Inside a robot's balancer, a coil spring pushes on a plate at the end of a pull rod. Please design that plate.

- Spring: 380 mm outside, 308 inside. Force 3 to 23 kN, always in the same direction, away from the rod. It must stay centred.
- Rod: 60 mm diameter, flat end, one M20 thread 45 deep. It ends on the spring's side of the plate and must sit square and central.
- Barrel: 410 mm at the mouth, through which the plate goes in, and 432 beyond it. The plate moves about 310 mm and must not touch the wall.

The inside is dry and closed. Quantity: 30 a year.

The spring pushes the plate off the rod, so the load ends at the head of one M20 screw: 23 kN over 245 mm² is 94 N/mm².

A flat disc is enough, laser-cut from 25 mm S355. At 400 mm it supports the whole spring and passes the 410 mm mouth. Across a diameter through two windows, half the force on a lever of about 102 mm gives 1.2 kN m over 258 × 25 mm, less the rod's 4 mm recess, roughly 47 N/mm² on average. The stress is higher near the screw, which is why the plate stays thick.

Six 60 mm windows take out 3.3 kg. They end 125 mm from the centre, well inside the spring's seat.

The rod's end sits in a milled recess 60.1 mm wide and 4 mm deep. Six M16 threads on a 280 mm circle take cap screws, whose 24 mm heads centre the spring with 2 mm of play.

The part in OpenSCAD (millimetres):

```openscad
// Spring plate.

$fn = 96;

ROD_D = 60;
PISTON_D = 400;
PISTON_T = 25;
SPRING_D = 380;
SPRING_WIRE = 36;
CLEARANCE = 22;  // M20
eps = 0.01;

PISTON_RECESS = 4;
SPRING_GUIDE_D = 16;
SPRING_GUIDE_R = SPRING_D / 2 - SPRING_WIRE - 14;  // the screws' heads centre the spring
PISTON_WINDOW_D = 60;
PISTON_WINDOW_R = 95;


module circle_of(r, count, start = 0) {
    for (k = [0 : count - 1])
        rotate(start + 360 * k / count)
            translate([r, 0])
                children();
}

// A round recess with a flat floor, sunk from z = 0.
// lead: the chamfer at its mouth.
module bore(d, depth, lead = 1) {
    r = d / 2;
    rotate_extrude()
        polygon([
            [0, -depth],
            [r, -depth],
            [r, -lead],
            [r + lead + eps, eps],
            [0, eps]
        ]);
}

module piston_sketch() {
    difference() {
        circle(d = PISTON_D, $fn = 360);
        circle_of(PISTON_WINDOW_R, 6, 30)
            circle(d = PISTON_WINDOW_D);
        circle_of(SPRING_GUIDE_R, 6)
            circle(d = SPRING_GUIDE_D);
        circle(d = CLEARANCE);
    }
}

difference() {
    linear_extrude(PISTON_T)
        piston_sketch();
    translate([0, 0, PISTON_T])
        bore(ROD_D + 0.1, PISTON_RECESS, 0.5);
}
```
